- Locks a threaded axle at the top of a table ornament, and is its bright upper end.
- Datum: the end face of the steel bush that holds the axle. The M5 axle stands 7.5 mm out of it.
- The bush is 6.9 mm across and sits level with the crest of a 12 mm tube that runs crosswise. The knob must press on the bush, not clamp the tube.
- Tightened and undone by fingers alone, to about 0.3 N·m.
- People may lean on it with 100 N.
- Handled often, in dry rooms.
- Quantity: 200 a year.

It works as a lock nut that fingers can turn and that looks finished from every side, so it is a ball with a short neck. C360 brass cuts freely and polishes bright; lacquer keeps it so under handling.

- **Ball:** 12.5 mm across, enough for a finger grip.
- **Neck:** 7 mm across, to match the 6.9 mm bush. It lifts the ball's wide part clear of the tube's crest, so the tightening force goes into the bush.
- **Thread:** M5, 9 mm deep for 7.5 mm of axle, so the neck seats before the axle runs out of thread. The hole is drilled to 10.3 mm to give the tap room, and stays blind, so the top is unbroken.

The ball is turned on the bar. The piece is then held in cupped soft jaws to drill and tap the neck.

CAD program (CadQuery, mm):

```python
"""Knob."""

import math

import cadquery as cq

COVE_R = 0.6
ROD_D = 5
ROD_PITCH = 0.8
KNOB_D, KNOB_NECK_D, KNOB_Z = 12.5, 7, 6.5
KNOB_THREAD = 9
KNOB_HOLE = 10.3

# centre of the cove between neck and ball
cove_x = KNOB_NECK_D / 2 + COVE_R
cove_z = KNOB_Z - math.sqrt((KNOB_D / 2 + COVE_R) ** 2 - cove_x**2)
# where the cove meets the ball
k = (KNOB_D / 2) / (KNOB_D / 2 + COVE_R)
ball_point = (cove_x * k, KNOB_Z + (cove_z - KNOB_Z) * k)

knob = (
    cq.Workplane("XZ")
    .lineTo(KNOB_NECK_D / 2, 0)
    .lineTo(KNOB_NECK_D / 2, cove_z)
    .tangentArcPoint(ball_point, relative=False)
    .threePointArc((KNOB_D / 2, KNOB_Z), (0, KNOB_Z + KNOB_D / 2))
    .close()
    .revolve(360, (0, 0, 0), (0, 1, 0))
    .faces("<Z")
    .workplane(origin=(0, 0, 0))
    .hole(ROD_D, KNOB_THREAD)
    .faces("<Z")
    .workplane(origin=(0, 0, 0))
    .hole(ROD_D - ROD_PITCH, KNOB_HOLE)
)

result = knob
```
